The front left corner of a cleaning robot houses a side brush drive and hits more door frames than any other part, so its cover must be replaceable alone. With x to the left of the centreline, y rearward and z from the floor, the brush turns about (233, −261). Its bracket reaches 37 mm from that axis; its tufts pass at z 34, 53 mm out, and fall from there to a radius of 135 mm. A pressure strip curves round the axis, its face 49.7 mm out at z 155 to 171. Rubber mounts with 6 mm M4 studs end at z 180, at (252, −282), (215, −282) and (225, −203). The bumper, which gives on four such mounts of its own, has its edge at x 170.6 at z 38 and 176.6 at z 191; the fixed flank's is at y −176.6 at z 38 and −175.1 at z 191. A knock brings 425 N and 4 mm of travel. A lidar looks over it above z 195. Yearly need: 2,000.

The corner is a round lobe about the brush's own axis. At 53 mm outside and 50 mm inside, it passes close in front of the strip, so a knock from the front or the flank presses it. It still clears the drive's bracket by 13 mm, more than the 4 mm of travel, and the tufts reach 79 mm past its lower edge to sweep along walls.

PC-ABS, 3 mm thick, stands repeated blows. The lower edge at z 38 stays just above the tufts. The top at z 191 keeps out of the lidar's view, with a 12 mm chamfer where frames and trolleys catch.

Three bosses under the top take heat-set M4 inserts for the mounts, set in a triangle so that the cover can't rock. The rear edge stops at y −181 at the bottom and −182.5 at the top, which leaves at least 4.4 mm to the flank for the travel. Toward the bumper there is only a 0.8 mm seam: a knock from the flank closes it, and pushes the bumper along on its own mounts. Walls flare 1° downward for release.

CAD program (build123d, mm):

```python
"""Pod left."""

from functools import cache
from math import atan2, cos, degrees, radians, sin, tan
from build123d import *

WALL = 3.0  # all covers
SEAM = 0.8  # gap between neighbouring covers
DRAFT = 1.0
CORNER_R = WALL / 2
WAIST_Y = 25  # the widest line of every level
FRONT_FULLNESS, REAR_FULLNESS = 2.5, 2.9
FULL = ((190, 296, -318, 368), (450, 271, -290, 346), (700, 236, -262, 318))  # levels of the robot's body: z, half width, front y, rear y
SKIRT_Z0 = 38
SKIRT_Z1 = 191
GAP_Y = -177  # back of the lidar gap
BUMPER_HALF, BUMPER_Y, BUMPER_CHAMFER = 291, -335, 12
BUMPER_SEAM_X0, BUMPER_SEAM_X1 = 171, 177  # at the bottom and at the top
BUMPER_PLAY = 4  # room behind bumper and pods, into which they give
POD_X, POD_Y, POD_R, POD_BLEND = 233, -261, 53, 26
NOSE_Z = 165
MOUNT_H = 15
POD_BOSSES = ((252, -282), (215, -282), (225, -203))
CUT = Mode.SUBTRACT


def oval(half, front, rear, angle, fullness=None, waist=WAIST_Y):
    """A point of a full oval; angle 0 is the left flank, -90 the front."""
    c, s = cos(radians(angle)), sin(radians(angle))
    n = fullness or (FRONT_FULLNESS if s < 0 else REAR_FULLNESS)
    r = (abs(c) ** n + abs(s) ** n) ** (-1 / n)
    return half * r * c, waist + (waist - front if s < 0 else rear - waist) * r * s


def normal_of(point, angle, z):
    return (point(angle + 0.5, z) - point(angle - 0.5, z)).cross(point(angle, z + 3) - point(angle, z - 3)).normalized()


def inset_point(point, angle, z, inset):
    """The point of a skin that lies `inset` under it, at the same height."""
    if not inset:
        return point(angle, z)
    n = normal_of(point, angle, z)
    return point(angle, z) - Vector(n.X, n.Y) * (inset / (n.X**2 + n.Y**2))


def arc_edge(place, first, last, count):
    """A smooth edge through place(angle)."""
    step = (last - first) / count
    ways = [(place(a + step / 20) - place(a - step / 20)) * 10 for a in (first, last)]
    return Edge.make_spline([place(first + step * k) for k in range(count + 1)], ways, parameters=list(range(count + 1)), scale=False)


def ring_wire(place, count=12):
    """A smooth closed outline through place(angle), in four quarters."""
    return Wire([arc_edge(place, a, a + 90, count) for a in (-90, 0, 90, 180)])


def block(x0, x1, y0, y1, z0, z1):
    return Solid.make_box(x1 - x0, y1 - y0, z1 - z0, Plane((x0, y0, z0)))


def rounded_face(corners, radius, plane=Plane.XY):
    face = Face(Wire.make_polygon([Vector(*p) for p in corners]))
    return plane * (face.fillet_2d(radius, face.vertices()) if radius else face)


def peg(x, y, diameter, z0, z1, draft=DRAFT):
    """A round boss or core pin of this diameter at z0, which narrows toward z1; a negative draft widens it."""
    length, at = abs(z1 - z0), Plane((x, y, z0), z_dir=(0, 0, z1 - z0))
    return Solid.make_cone(diameter / 2, diameter / 2 - length * tan(radians(draft)), length, at) if draft else Solid.make_cylinder(diameter / 2, length, at)


def plan(half, front, rear, inset, z, lobe=None, blend=0.0):
    """The outline of bumper and pods at one height: the oval, with a round lobe (x, y, radius) blended in on each side."""
    def place(angle, inward=inset):
        return inset_point(lambda a, h: Vector(*oval(half, front, rear, a), h), angle, z, inward)

    if not lobe:
        return ring_wire(place)
    centre, radius = Vector(lobe[0], lobe[1], z), lobe[2]
    middle, ends, arcs = degrees(atan2((centre.Y - WAIST_Y) / abs((front if centre.Y < 0 else rear) - WAIST_Y), centre.X / half)), [], []
    for way in (-1, 1):
        near, far = middle, middle + way * 35
        for _ in range(40):  # where the blend touches both oval and lobe
            angle = (near + far) / 2
            near, far = (angle, far) if (place(angle, -blend) - centre).length < radius + blend else (near, angle)
        hub = place(angle, -blend)
        a, b = place(angle), centre + (hub - centre).normalized() * (radius - inset)
        ends.append(angle)
        arcs.append((a, hub + ((a + b) / 2 - hub).normalized() * (blend + inset), b))
    crown = centre + (centre - Vector(0, WAIST_Y, z)).normalized() * (radius - inset)
    left = [arcs[0], (arcs[0][2], crown, arcs[1][2]), arcs[1][::-1]]
    right = [[Vector(-p.X, p.Y, z) for p in arc[::-1]] for arc in left[::-1]]
    runs = [arc_edge(place, a, b, 22) for a, b in ((-180 - ends[0], ends[0]), (ends[1], 180 - ends[1]))]
    return Wire([runs[0], *(Edge.make_three_point_arc(*arc) for arc in left), runs[1], *(Edge.make_three_point_arc(*arc) for arc in right)])


def skirt_flare(z):
    return (SKIRT_Z1 - z) * tan(radians(DRAFT))


@cache
def nose_body(inset=0.0):
    """Bumper and pods as one solid."""
    knee, drop = SKIRT_Z1 - BUMPER_CHAMFER - 0.4 * inset, SKIRT_Z0 - 20 * bool(inset)
    levels = ((drop, inset - skirt_flare(drop)), (knee, inset), (SKIRT_Z1 - inset, BUMPER_CHAMFER + 0.4 * inset))
    return Solid.make_loft([plan(BUMPER_HALF, BUMPER_Y, FULL[0][3], d, z, (POD_X, POD_Y, POD_R), POD_BLEND) for z, d in levels], True)


def wedge(plane, w0, w1, z0, z1):
    """All on the near side of a seam that leans: at w0 where z is z0, at w1 where z is z1."""
    slope = (w1 - w0) / (z1 - z0)
    corners = [(w0 - slope * (z0 + 100), -100), (w1 + slope * 150, z1 + 150), (-600, z1 + 150), (-600, -100)]
    return Solid.extrude(rounded_face(corners, 0, plane.offset(-600)), plane.z_dir * 1200)


def at_x(x):
    return Plane.YZ.offset(x)


def at_y(y):
    return Plane.XZ.offset(-y)


def inside_corners(part, longer=0):
    """The part's sharp inside corners that are longer than this."""
    solid, faces = part.solid(), {}
    for face in solid.faces():
        for edge in face.edges():
            faces.setdefault(edge, []).append((face.normal_at(edge @ 0.5), edge % 0.5) if edge.length > longer else None)
    return ShapeList(edge for edge, sides in faces.items() if len(sides) == 2 and sides[0] and sides[0][0].cross(sides[1][0]).dot(sides[0][1]) < -0.4)


def mount_boss(x, y):
    """Under the top of bumper or pod, for the heat-set insert that takes a rubber mount."""
    add(peg(x, y, 9.5, NOSE_Z + MOUNT_H, SKIRT_Z1 - 1.5, -0.5))
    add(peg(x, y, 5, NOSE_Z + MOUNT_H, SKIRT_Z1 - WALL, 0), mode=CUT)


@cache
def nose_wall():
    return nose_body() - nose_body(WALL)


def bumper_side(shift):
    """What lies between the two seams of the bumper."""
    half = wedge(at_y(0), BUMPER_SEAM_X0 + shift, BUMPER_SEAM_X1 + shift, SKIRT_Z0, SKIRT_Z1)
    return half & half.mirror(Plane.YZ)


def ahead_of_gap(shift=0.0):
    return wedge(at_x(0), GAP_Y - BUMPER_PLAY + shift, GAP_Y - BUMPER_PLAY - 1.5 + shift, SKIRT_Z0, SKIRT_Z1)


@cache
def make_pod_left():
    with BuildPart() as pod:
        add((nose_wall() & block(0, 400, -400, 0, 0, 300) & ahead_of_gap()) - bumper_side(SEAM / 2))
        fillet(inside_corners(pod), CORNER_R)
        for x, y in POD_BOSSES:
            mount_boss(x, y)
        fillet(inside_corners(pod, 20), CORNER_R)
    return pod.part


result = make_pod_left()
```
